- Carries gas from the first head of a vacuum pump to the second.
- Ends: two compression elbows for 12 mm tube, facing each other on one line. Their sockets are 12.2 mm in bore and 9 mm deep, with 72 mm between the socket faces.
- Each union nut's ferrule grips and seals the tube within 11 mm outside the socket face.
- Service: with the nuts undone, a technician must free the tube from one elbow without moving either head. That elbow can then be turned aside.
- Gas: acid and solvent vapours, at anything from atmospheric pressure down to vacuum, so up to 1 bar presses on the tube from outside.
- The gas passages in the heads are 7 mm in bore; the tube must not be narrower.
- One per pump, 2,000 a year.

Only the length needs thought here. The unions set the 12 mm outside, and the gas calls for a fluoropolymer, so I cut stock FEP tube with a 1 mm wall.

**Length, 80 mm.** The socket faces are 72 mm apart, so each end sits 4 mm deep and has 5 mm free behind it. Pushed fully into one socket, the tube takes up 9 mm there and 80 − 9 = 71 mm stands out. That is 1 mm less than the gap, so the other end comes free. A tube of 82 mm would stand out 73 mm and stay caught. The shallow fit costs no tightness, because the ferrules grip outside the sockets.

**Bore, 10 mm.** Its 78 mm² is twice the 38 mm² of the heads' passages, so the tube doesn't throttle the flow.

**Wall, 1 mm.** Under full vacuum the stress round it is 0.1 × 12/(2 × 1) = 0.6 MPa, which is small for FEP. But a tube pressed from outside buckles before it yields, so buckling decides the wall. With FEP's modulus of about 400 MPa at room temperature and a mean diameter of 11 mm, the tube collapses at about 2 × 400 × (1/11)³ = 0.6 MPa, or 6 bar, against the 1 bar it meets. If warmth and creep left only a quarter of that modulus, it would still stand 1.5 bar.

Both ends are sawn square.

The model, in FreeCAD:

```python
"""Link tube."""

import FreeCAD as App
import Part
from FreeCAD import Vector

HEAD_Y = 81
VALVE_Y = 16
LINK_D = 12
LINK_WALL = 1
ELBOW_LEG = 15
UNION_THREAD = 14
LINK_IN = 4
LINK_L = 2 * (HEAD_Y - VALVE_Y - ELBOW_LEG - UNION_THREAD + LINK_IN)

bore = LINK_D - 2 * LINK_WALL
outside = LINK_D
height = LINK_L

result = Part.makeCylinder(outside / 2, height).cut(Part.makeCylinder(bore / 2, height))
Part.show(result)
```
